Each slit gate in the etcher lifts its closure on a round stem that is free to turn. We need a piece on the stem that keeps it central and stops it turning. The closure reaches 153 mm to each side of the stem and has only 0.8 mm of side play.

The stem is stainless, 14 mm in diameter, with a 42 mm collar. Take the collar's underside, gate shut, as datum; your piece sits against it and travels 60 mm down. Around it is an aluminium tube, bore 48 and outside 56 mm. One slot 8 mm wide runs through its wall, from 25.5 above datum to 72.5 below, with 3.5 mm corner radii. For assembly the slot side has an entry 10 mm wide, reaching 31 mm from the axis.

It works in air, greased, and must never slip on the stem. Build 40 a year.

One flat piece does both jobs: a round rim runs in the tube's bore, and a tongue runs in its slot. Bronze slides well on the greased aluminium. It is milled from plate with rim, tongue and bore in one set-up.

The rim is 47.9 mm in diameter, 0.1 under the bore, and the tongue 7.95 wide in the 8 mm slot. Together they allow about 0.075 mm sideways at 25 mm radius, or 0.17°. At the closure's ends turning takes 0.46 of the 0.8 mm; the rest covers the rim's play and tilt.

The tongue reaches 28 mm from the axis, so it uses the tube's full 4 mm wall. Beside it a flat at 21 mm keeps the 2.5 mm root fillets clear of the bore.

At 8 mm thick, its lower face comes to 68 mm below datum, 1 mm before the slot's corners begin. The 13.96 mm bore is a press fit on the stem.

The model, in FreeCAD:

```python
"""Gate guide. It is pressed on the stem, up to the collar, after any welding on the stem, with its tongue toward one end of the closure, and runs greased, outside the vacuum.
z = 0 is its lower face; its upper face, at z = 8, lies on the datum, the collar's underside."""

import FreeCAD as App
import Part
from FreeCAD import Vector

STEM_D = 14
YOKE_TUBE = 56
YOKE_BORE = 48
GUIDE_T, GUIDE_TONGUE, GUIDE_PLAY, TONGUE_PLAY, GUIDE_FIT = 8, 8, 0.1, 0.05, 0.04


def upright_edges(shape, x):
    """The edges along z at x, on the sides of the tongue."""
    return [
        e for e in shape.Edges
        if abs(e.CenterOfMass.x - x) < 0.01
        and abs(e.CenterOfMass.y) < GUIDE_TONGUE
        and abs(e.CenterOfMass.z - GUIDE_T / 2) < 0.01
        and abs(e.BoundBox.ZLength - GUIDE_T) < 0.01
    ]


radius, flat = (YOKE_BORE - GUIDE_PLAY) / 2, YOKE_BORE / 2 - 3
tongue_w = GUIDE_TONGUE - TONGUE_PLAY

guide = Part.makeCylinder(radius, GUIDE_T)
guide = guide.cut(Part.makeBox(YOKE_BORE, YOKE_BORE, GUIDE_T, Vector(flat, -YOKE_BORE / 2, 0)))
tongue = Part.makeBox(YOKE_TUBE / 2, tongue_w, GUIDE_T, Vector(0, -tongue_w / 2, 0))
guide = guide.fuse(tongue).removeSplitter()
guide = guide.makeFillet(0.5, upright_edges(guide, YOKE_TUBE / 2))
guide = guide.makeFillet(2.5, upright_edges(guide, flat))
guide = guide.cut(Part.makeCylinder((STEM_D - GUIDE_FIT) / 2, GUIDE_T))

result = guide
Part.show(result)
```
